Above a light curtain at the back of a tray magazine there is an open slot through which an arm could reach the trays. Close it, but let the operator see in.

A steel beam, 100 mm high, crosses above the slot. Its rear face has five M4 threads, 220 mm apart, the middle one central, all 23 mm above its underside. End plates stand 499 mm to either side of the middle. The curtain's top is 112 mm below the beam's underside, and its back is 17 mm in front of the beam's rear face.

The station is assembled at about 20 °C and works between 5 and 40 °C, with coolant mist. We need 100 a year.

The operator must see through it and may knock against it, so the screen is clear polycarbonate, 4 mm, cut from flat sheet. It needs no bends: it hangs straight down from the beam's rear face.

At 180 mm high it ends 162 mm below the screws. The curtain's top lies 23 + 112 = 135 mm below them, so the two overlap by 27 mm and no level gap remains.

Polycarbonate grows more than steel. From the middle to the last screw, 20 K makes 440 × 53 × 10⁻⁶ × 20 = 0.5 mm of difference. The holes are therefore 5.2 mm for M4, which gives 0.6 mm each way. The sheet is 994 mm long and leaves 2 mm to each end plate for the same reason.

CAD program (CadQuery, mm):

```python
"""Guard screen. Its holes are wide, for the sheet grows more than the beam."""

import cadquery as cq

WIDTH = 1270
TOWER = 130
INSIDE = WIDTH / 2 - TOWER
SHEET_SCREW = 4
HEAD_END = (130, 106, 6)
GUARD_H = 180
GUARD_T = 4
GUARD_XS = range(-440, 441, 220)
width = 2 * (INSIDE - HEAD_END[2] - 2)
height = GUARD_H
thickness = GUARD_T
holes = [(SHEET_SCREW + 1.2, [(x, 0) for x in GUARD_XS])]
radius = 5
at = (0, 18 - GUARD_H / 2)

result = (
    cq.Workplane("XY")
    .center(*at)
    .rect(width, height)
    .extrude(thickness)
    .edges("|Z")
    .fillet(radius)
)
for diameter, points in holes:
    result = result.cut(
        cq.Workplane("XY").pushPoints(points).circle(diameter / 2).extrude(thickness)
    )
```
